The rear shield closes a fanless 2 kW servo motor, holds its rear bearing and carries its power socket; 20,000 are needed a year, for coolant spray and 115 °C. With z rearward from the housing joint, it meets a 92 mm housing bore, a 99.1 mm square outline, its left and right sides bowed to a 330 mm radius, with corner channels open beyond 32 mm from both centre planes, M5 tie screws at (−27.4, 43.8) and each 90° with heads at z 7, a 40 × 12 bearing from z 8 (107 N) with 2.5 mm of spring behind, and at z 29 a cover of 62 mm bore on four M4 screws (circle 79, 45°). The socket sits 55.5 above the axis at z 14.5 on four M3 screws, 22.6 square; inside, a plug takes M3 screws at z 17.5 (radius 30.5, 54° and 126°) and earth an M4 at z 14 (radius 30, 24°), while a 24 mm encoder nose, a 55.2 mm barrier and M3 screws at ±24.25 meet the rear face.

The shield must be a bearing seat, a wiring chamber and a radiator in one, so I die-cast it in A380 and machine only where it mates. The skin has 1.2° of draft, and the turned joints have 0.5 mm of stock.

Seven slots on each side and underneath add cooling surface, leaving about 3 mm of wall to the hollow inside at the middle slot. They run out to the rear, so the die needs no slides for them. The rear wall is 4 mm.

Notches behind the 7 mm ears give the tie screws' heads room. Both joints have 5.5 mm spigots with O-ring grooves 1.2 mm deep, which squeeze a 1.5 mm cord by 20%. The bearing bore is 40.016 mm, so the outer ring can slide under its spring. A chamber under the socket gives the leads room to bend, and bosses bring the plug and earth screws to their heights.

CAD program (CadQuery, mm):

```python
"""Rear shield. The solid's z runs rearward from the housing joint, and y is up.

REAR_Z, COVER_Z, POWER_SOCKET_Z, REAR_BEARING_Z, RECEPTACLE_Z, PLUG_Z and EARTH_Z count from the motor's
mounting face, 187 mm in front of that joint.
"""

from math import cos, radians, sin, sqrt, tan
import cadquery as cq

FLANGE_CORNER = 3
BARREL = 330  # radius of the two bowed sides
CHANNEL, CHANNEL_RADIUS, CHANNEL_EDGE = 32, 9, 1.5  # corner channels, which let a key reach the mounting bolts
BODY_HALF = 49.55
REAR_Z = 187
COVER_Z = 216
STOCK = 0.5  # on the castings' machined faces
CORE_DRAFT = 2
LEAD_IN = 0.5
TIE_AT = (-27.4, 43.8)  # the four tie screws stand like a pinwheel
TIE_HOLE = 5.5
SPIGOT_LENGTH, SPIGOT_BORE, SPIGOT_PLAY = 5.5, 85.6, 0.04
STATOR_D = 92
COVER_SEAT = 62
GROOVE_DEPTH = 1.2
GROOVE_WIDTH = 2
GROOVE_START = 1.5
PAD_TOP = 55.5
POWER_SOCKET_Z = 201.5
POWER_PAD, POWER_HOLE, POWER_SCREWS = 28.6, 19.5, 22.6
REAR_BEARING = (17, 40, 12)
REAR_BEARING_Z = 195
BEARING_PLAY = 0.016
WAVE_SPRING_ROOM = 2.5
RECEPTACLE = (2.4, 6, 10)
RECEPTACLE_Z = 193
PLUG_BACK = 1.5
PLUG_RADIUS = 30.5
PLUG_ANGLE = 54
PLUG_EAR = 7
PLUG_Z = RECEPTACLE_Z + RECEPTACLE[2]
REAR_LENGTH, REAR_DRAFT = COVER_Z - REAR_Z, 1.2
EAR_THICK, NOTCH_SIDE, NOTCH_FLOOR = 7, 21, 38.5
SLOTS, SLOT_PITCH, SLOT_WIDTH, SLOT_START, SLOT_DRAFT = 7, 5.35, 2.2, 3, 1.5
DRUM_IN, DRUM_OUT, END_WALL, CENTRE_BORE = 36, 39.5, 4, 31
EARTH_RADIUS = 30
EARTH_ANGLE = 24
EARTH_Z = 201
COVER_CIRCLE = 79
BARRIER_D = 55.2
STAY_CIRCLE = 48.5
SOCKET_TAP = (3, 2.5, 6.8, 8)
COVER_TAP, EARTH_TAP, STAY_TAP = (4, 3.3, 7.5, 9.5), (4, 3.3, 8.5, 10.5), (3, 2.5, 8.3, 10)
PLUG_TAP = (3, 2.5, 7.3, 8.5)
DRILL_POINT = 140


def polar(radius, angle):
    return (radius * cos(radians(angle)), radius * sin(radians(angle)))


def slope(angle):
    return tan(radians(angle))


def ring_of(radius, count, first=0):
    return [polar(radius, first + k * 360 / count) for k in range(count)]


def square_of(pitch, middle=0):
    return [(x * pitch / 2, middle + y * pitch / 2) for x, y in ((1, 1), (-1, 1), (-1, -1), (1, -1))]


def pinwheel(x, y):
    return [(x, y), (-y, x), (-x, -y), (y, -x)]


def revolved(profile):
    """A profile of (radius, z) points, revolved about z."""
    return cq.Workplane("XZ").polyline(profile).close().revolve(360, (0, 0, 0), (0, 1, 0))


def tapped(thread, drill, thread_depth, drill_depth):
    """A blind tapped hole, from its mouth toward +z."""
    tip = drill_depth + drill / 2 / slope(DRILL_POINT / 2)
    return revolved([(0, 0), (thread / 2, 0), (thread / 2, thread_depth), (drill / 2, thread_depth),
                     (drill / 2, drill_depth), (0, tip)]).val()


def core_pin(diameter, depth, draft=CORE_DRAFT):
    """A cored lead, from its mouth toward +z."""
    return cq.Solid.makeCone(diameter / 2, diameter / 2 - depth * slope(draft), depth)


def rearward(points, z):
    """Places on a face that looks forward, pointing into it."""
    return [cq.Location((x, y, z)) for x, y in points]


def forward(points, z):
    """Places on a face that looks to the rear, pointing into it."""
    return [cq.Location((x, y, z), (180, 0, 0)) for x, y in points]


def downward(points, y):
    """Places (x, z) on a face that looks up, pointing into it."""
    return [cq.Location((x, y, z), (90, 0, 0)) for x, z in points]


def placed(tool, places):
    """A copy of the tool at each place."""
    return cq.Workplane().newObject([tool.moved(place) for place in places])


def cut_around(body, tool, angles=(0, 90, 180, 270)):
    """The body less the tool, turned about z to each angle."""
    for angle in angles:
        body = body.cut(tool.rotate((0, 0, 0), (0, 0, 1), angle))
    return body


def bow(half, y):
    """How far the bowed side stands from the middle at height y."""
    return half - BARREL + sqrt(BARREL**2 - y**2)


def barrel(half):
    """The frame's outline: flat above and below, bowed at the sides."""
    x = bow(half, half)
    return (
        cq.Sketch()
        .arc((x, -half), (half, 0.0), (x, half))
        .segment((x, half), (-x, half))
        .arc((-x, half), (-half, 0.0), (-x, -half))
        .segment((-x, -half), (x, -half))
        .assemble()
        .vertices()
        .fillet(FLANGE_CORNER)
    )


def rounded(width, height, radius):
    return cq.Sketch().rect(width, height).vertices().fillet(radius)


def corner(x, y, radius, z):
    """All that lies beyond x and y, with a round inner corner."""
    return rounded(40, 40, radius).moved(cq.Location((x + 20, y + 20, z)))


def is_channel_edge(edge):
    """Whether this is one of the eight long edges where the channels meet the skin."""
    middle = edge.Center()
    near, far = sorted((abs(middle.x), abs(middle.y)))
    return edge.Length() > 20 and abs(middle.z - REAR_LENGTH / 2) < 3 and 31 < near < 34 and far > 46


def spigot(seat, z, way):
    """Outside of a spigot with its O-ring groove, from the root at z to the tip."""
    r, root = (seat - SPIGOT_PLAY) / 2, seat / 2 - GROOVE_DEPTH
    steps = [(r, 0), (r, GROOVE_START), (root, GROOVE_START), (root, GROOVE_START + GROOVE_WIDTH),
             (r, GROOVE_START + GROOVE_WIDTH), (r, SPIGOT_LENGTH - LEAD_IN), (r - LEAD_IN, SPIGOT_LENGTH)]
    return [(radius, z + way * along) for radius, along in steps]


def spigot_cut(seat, z, way):
    """What the lathe takes from a joint face, its spigot and the spigot's tip."""
    tip = z + way * SPIGOT_LENGTH
    return [(80, z), *spigot(seat, z, way), (seat / 2 - 6, tip), (seat / 2 - 6, tip + way * 2), (80, tip + way * 2)]


def spigot_stock(seat, z, way):
    """Outside of a spigot as cast, from the root to the tip."""
    return [(seat / 2 + STOCK + 0.2, z + way * STOCK), (seat / 2 + STOCK, z + way * (SPIGOT_LENGTH + STOCK))]


def socket_pad(side, z):
    return (
        cq.Workplane("XY")
        .placeSketch(rounded(side, side, 2.5))
        .extrude(7, taper=2.5)
        .faces(">Z")
        .edges()
        .fillet(0.4)
        .rotate((0, 0, 0), (1, 0, 0), -90)
        .translate((0, PAD_TOP - 7, z))
    )


def lead_way(diameter, z):
    """The cored hole under a socket."""
    return placed(core_pin(diameter, 17), downward([(0, z)], PAD_TOP))


def screw_leads(pitch, z):
    """The cored leads of a socket's four screws."""
    return placed(core_pin(SOCKET_TAP[1], SOCKET_TAP[2]), downward(square_of(pitch, z), PAD_TOP))


TIE_HOLES = pinwheel(*TIE_AT)
REAR_SEAT_R, REAR_HUB_Z = (REAR_BEARING[1] + BEARING_PLAY) / 2, REAR_BEARING_Z - REAR_Z - 1.5
REAR_FLOOR_Z = REAR_BEARING_Z + REAR_BEARING[2] + WAVE_SPRING_ROOM - REAR_Z
REAR_BORE = [(REAR_SEAT_R + LEAD_IN, REAR_HUB_Z), (REAR_SEAT_R, REAR_HUB_Z + LEAD_IN), (REAR_SEAT_R, REAR_FLOOR_Z), (CENTRE_BORE / 2 - 1, REAR_FLOOR_Z)]
COVER_SCREWS, STAY_SCREWS = ring_of(COVER_CIRCLE / 2, 4, 45), ring_of(STAY_CIRCLE / 2, 2)
EARTH_AT = polar(EARTH_RADIUS, EARTH_ANGLE)
PLUG_SCREWS, PLUG_SEAT_Z = [polar(PLUG_RADIUS, angle) for angle in (PLUG_ANGLE, 180 - PLUG_ANGLE)], PLUG_Z + PLUG_BACK - REAR_Z


def lead_room():
    """The hollow of the rear shield as cast: a drum round the bearing hub, and a chamber under the power socket."""
    mouth_z, floor_z = -SPIGOT_LENGTH - STOCK, REAR_LENGTH - END_WALL
    room = revolved([(0, mouth_z), (SPIGOT_BORE / 2 + 0.6, mouth_z), (SPIGOT_BORE / 2 + 0.3, -STOCK), (DRUM_IN + 0.8, -STOCK),
                     (DRUM_IN, floor_z - 1), (DRUM_IN - 1, floor_z), (REAR_SEAT_R + 5, floor_z), (REAR_SEAT_R + 4, floor_z - 1),
                     (REAR_SEAT_R + 3.4, REAR_HUB_Z), (REAR_SEAT_R - STOCK + 0.2, REAR_HUB_Z), (REAR_SEAT_R - STOCK - 0.4, REAR_FLOOR_Z - STOCK),
                     (0, REAR_FLOOR_Z - STOCK)])
    chamber = (
        cq.Sketch()
        .circle(SPIGOT_BORE / 2 + 0.2)
        .push([(0, 37)])
        .rect(36, 20, mode="i")
        .reset()
        .vertices()
        .fillet(2)
    )
    room = room.union(
        cq.Workplane("XY", origin=(0, 0, -STOCK)).placeSketch(chamber).extrude(floor_z + STOCK, taper=REAR_DRAFT)
    )
    # bays under the cover's screws
    room = room.union(placed(core_pin(14, 17.5), rearward(ring_of(DRUM_IN - 0.5, 4, 45), -STOCK)))
    room = room.cut(placed(core_pin(9.4, floor_z + 1 - EARTH_Z + REAR_Z), forward([EARTH_AT], floor_z + 1)))
    room = room.cut(
        cq.Workplane("XY", origin=(EARTH_RADIUS, 0, floor_z + 1))
        .rect(16, 4)
        .extrude(EARTH_Z - REAR_Z - floor_z, taper=CORE_DRAFT)
        .rotate((0, 0, 0), (0, 0, 1), EARTH_ANGLE)
    )
    room = room.union(placed(core_pin(EARTH_TAP[1] - 0.1, EARTH_TAP[3]), rearward([EARTH_AT], EARTH_Z - REAR_Z)))
    room = room.cut(placed(core_pin(8, 10), forward([(x * 1.02, y) for x, y in STAY_SCREWS], floor_z + 1)))
    return room.cut(placed(core_pin(PLUG_EAR + 0.4, floor_z + 1 - PLUG_SEAT_Z), forward(PLUG_SCREWS, floor_z + 1)))


def rear_casting():
    end_z, tip_z = REAR_LENGTH + STOCK, REAR_LENGTH + SPIGOT_LENGTH + STOCK
    opens = (end_z + STOCK) * slope(REAR_DRAFT)
    casting = (
        cq.Workplane("XY", origin=(0, 0, -STOCK))
        .placeSketch(barrel(BODY_HALF))
        .extrude(end_z + STOCK, taper=REAR_DRAFT)
    )
    channel = (
        cq.Workplane("XY")
        .placeSketch(corner(CHANNEL, CHANNEL, CHANNEL_RADIUS, -STOCK),
                     corner(CHANNEL - opens, CHANNEL - opens, CHANNEL_RADIUS, end_z))
        .loft(ruled=True)
    )
    casting = cut_around(casting, channel)
    casting = casting.edges().filter(is_channel_edge).fillet(CHANNEL_EDGE)
    # a notch behind each ear, for the tie screw's head
    notch = (
        cq.Workplane("XY")
        .placeSketch(corner(NOTCH_FLOOR, NOTCH_SIDE, 1.5, EAR_THICK),
                     corner(NOTCH_FLOOR - opens, NOTCH_SIDE - opens, 1.5, end_z))
        .loft(ruled=True)
    )
    casting = cut_around(casting, notch)
    # cooling ribs on both sides and underneath
    slots = (
        cq.Workplane("XY", origin=(DRUM_OUT - 0.5 + 10, 0, end_z))
        .rarray(1, SLOT_PITCH, 1, SLOTS)
        .placeSketch(rounded(20, SLOT_WIDTH + 2 * (end_z - SLOT_START) * slope(SLOT_DRAFT), 1.2))
        .extrude(SLOT_START - end_z, taper=SLOT_DRAFT)
    )
    casting = cut_around(casting, slots, (180, 270, 0))
    # the four shoulders are cored from behind
    shoulder = (
        cq.Workplane("XY", origin=(40.2, -24.5, end_z))
        .placeSketch(rounded(10.5, 8, 2))
        .extrude(END_WALL - end_z, taper=CORE_DRAFT)
    )
    casting = cut_around(casting, shoulder)
    casting = (
        casting
        .union(revolved([(0, -STOCK), *spigot_stock(STATOR_D, 0, -1), (0, -SPIGOT_LENGTH - STOCK)]))
        .union(revolved([(0, end_z), *spigot_stock(COVER_SEAT, REAR_LENGTH, 1), (0, tip_z)]))
        .union(socket_pad(POWER_PAD, POWER_SOCKET_Z - REAR_Z))
        .cut(lead_room())
        .cut(lead_way(POWER_HOLE, POWER_SOCKET_Z - REAR_Z))
        .cut(screw_leads(POWER_SCREWS, POWER_SOCKET_Z - REAR_Z))
    )
    # seat of the heat barrier, and the way through for the encoder
    casting = casting.cut(
        revolved([(0, tip_z), (BARRIER_D / 2 + 0.55, tip_z), (BARRIER_D / 2 + 0.25, REAR_LENGTH), (CENTRE_BORE / 2 + 0.4, REAR_LENGTH),
                  (CENTRE_BORE / 2, REAR_FLOOR_Z - STOCK), (0, REAR_FLOOR_Z - STOCK)])
    )
    return casting.cut(placed(core_pin(COVER_TAP[1] - 0.1, COVER_TAP[3]), forward(COVER_SCREWS, end_z)))


shield = (
    rear_casting()
    .cut(revolved(spigot_cut(STATOR_D, 0, -1)))
    .cut(revolved(spigot_cut(COVER_SEAT, REAR_LENGTH, 1)))
    .cut(revolved([(0, REAR_HUB_Z), *REAR_BORE, (0, REAR_FLOOR_Z)]))
    .cut(cq.Workplane("XY").pushPoints(TIE_HOLES).circle(TIE_HOLE / 2).extrude(EAR_THICK))
    .cut(placed(tapped(*COVER_TAP), forward(COVER_SCREWS, REAR_LENGTH)))
    .cut(placed(tapped(*STAY_TAP), forward(STAY_SCREWS, REAR_LENGTH)))
    .cut(placed(tapped(*EARTH_TAP), rearward([EARTH_AT], EARTH_Z - REAR_Z)))
    .cut(placed(tapped(*PLUG_TAP), rearward(PLUG_SCREWS, PLUG_SEAT_Z)))
    .cut(placed(tapped(*SOCKET_TAP), downward(square_of(POWER_SCREWS, POWER_SOCKET_Z - REAR_Z), PAD_TOP)))
)

result = shield
```
